A 5.4 kg battery pack lies flat in a vehicle's body, and this part holds it down. Datum: floor surface under the pack's centre; x along the pack's length.

- Pack 250 mm long (x) and 170 mm wide, top at 74 mm. A 3 mm foam pad on it is to be squeezed to 2 mm.
- Steel supports beyond both ends, 40 mm wide, top face at 88 mm, from x 127 to 155 and mirrored. Each has an M5 thread at x 144.
- Lid at 95 mm; the screws' heads are 2.75 mm high.
- Load: a rebound of 1 g upward, 53 N. The floor takes downward shocks, and other parts stop sideways movement.
- Removable from above with one key.
- 200 a year.

The pack's top is 14 mm below the supports, so the strap has to dip. Four bends make the shape: two ears on the supports and a middle 12 mm lower. Its underside then lies at 76 mm, which squeezes the pad from 3 to 2 mm when the ears are tight. The screws pull down to a stop and can't crush the pack.

I use 1.9 mm DC01, 40 mm wide like the supports, laser cut, folded and zinc plated. The screws hold it 144 mm either side of the middle, and the pack loads 250 mm of the length between them. As a beam on hinged ends the middle sees 53 / 2 × (144 − 250 / 4) = 2,160 N mm, or 90 MPa, which is below the 140 MPa at which the softest DC01 yields.

The dip's sides stand at 125 mm, level with the pack's ends and 2 mm inside the supports. Each ear has an 8 × 5.5 mm slot lengthways, which gives an M5 screw 1.5 mm either way for folding and welding errors. The screw heads end 2.4 mm below the lid.

The model, in build123d:

```python
"""Battery strap. Its ears are screwed to the supports (CHEEK below) from above; its middle dips onto the battery's pad.
z = 0 is the underside of that middle, 76 mm above the floor."""

import math
from build123d import *

TYRE_R = 165
BODY_H = 100
SHEET = 1.9
BEND_R = SHEET
CLEAR = {3: 3.4, 3.5: 3.9, 4: 4.5, 5: 5.5, 6: 6.6, 8: 9}  # clearance holes, ISO 273 medium
AXLE_Z = TYRE_R
BELLY_Z = AXLE_Z - BODY_H / 2
FLOOR_Z = BELLY_Z + SHEET
FOAM_SET = 2
BATTERY_SIZE = (250, 170, 72)
BATTERY_Z = FLOOR_Z + FOAM_SET
CHEEK_X, CHEEK_H, CHEEK_FLANGE = 127, 88, 28
STRAP_W, STRAP_DIP_X, STRAP_SCREW_X, STRAP_SLOT = 40, 125, 144, 8
STRAP_Z = BATTERY_Z + BATTERY_SIZE[2] + FOAM_SET
STRAP_RISE = FLOOR_Z + CHEEK_H - STRAP_Z


def folded(plane, corners, thickness=SHEET, radius=BEND_R):
    """The section of a bent sheet, from the corners of its middle line."""
    with BuildSketch(plane) as section:
        with BuildLine():
            FilletPolyline(*corners, radius=radius + thickness / 2)
            offset(amount=thickness / 2, side=Side.BOTH, kind=Kind.ARC)
        make_face()
        for end, before in ((corners[0], corners[1]), (corners[-1], corners[-2])):
            way = math.degrees(math.atan2(end[1] - before[1], end[0] - before[0]))
            with Locations(Location(end, way)):
                Rectangle(thickness, 1.2 * thickness, align=(Align.MIN, Align.CENTER), mode=Mode.SUBTRACT)
    return section.sketch


def both_ends(points):
    """The given places, and the same places half a turn round the middle."""
    return [(s * x, s * y) for s in (1, -1) for x, y in points]


STRAP_SCREWS = both_ends([(STRAP_SCREW_X, 0)])

mid = SHEET / 2
right = [(STRAP_DIP_X - mid, mid), (STRAP_DIP_X - mid, STRAP_RISE + mid), (CHEEK_X + CHEEK_FLANGE, STRAP_RISE + mid)]
with BuildPart() as strap:
    extrude(folded(Plane.XZ, [(-x, z) for x, z in right[::-1]] + right), amount=STRAP_W / 2, both=True)
    with BuildSketch(Plane.XY.offset(STRAP_RISE)):
        with Locations(*STRAP_SCREWS):
            SlotOverall(STRAP_SLOT, CLEAR[5])
    extrude(amount=SHEET, mode=Mode.SUBTRACT)

result = strap.part
```
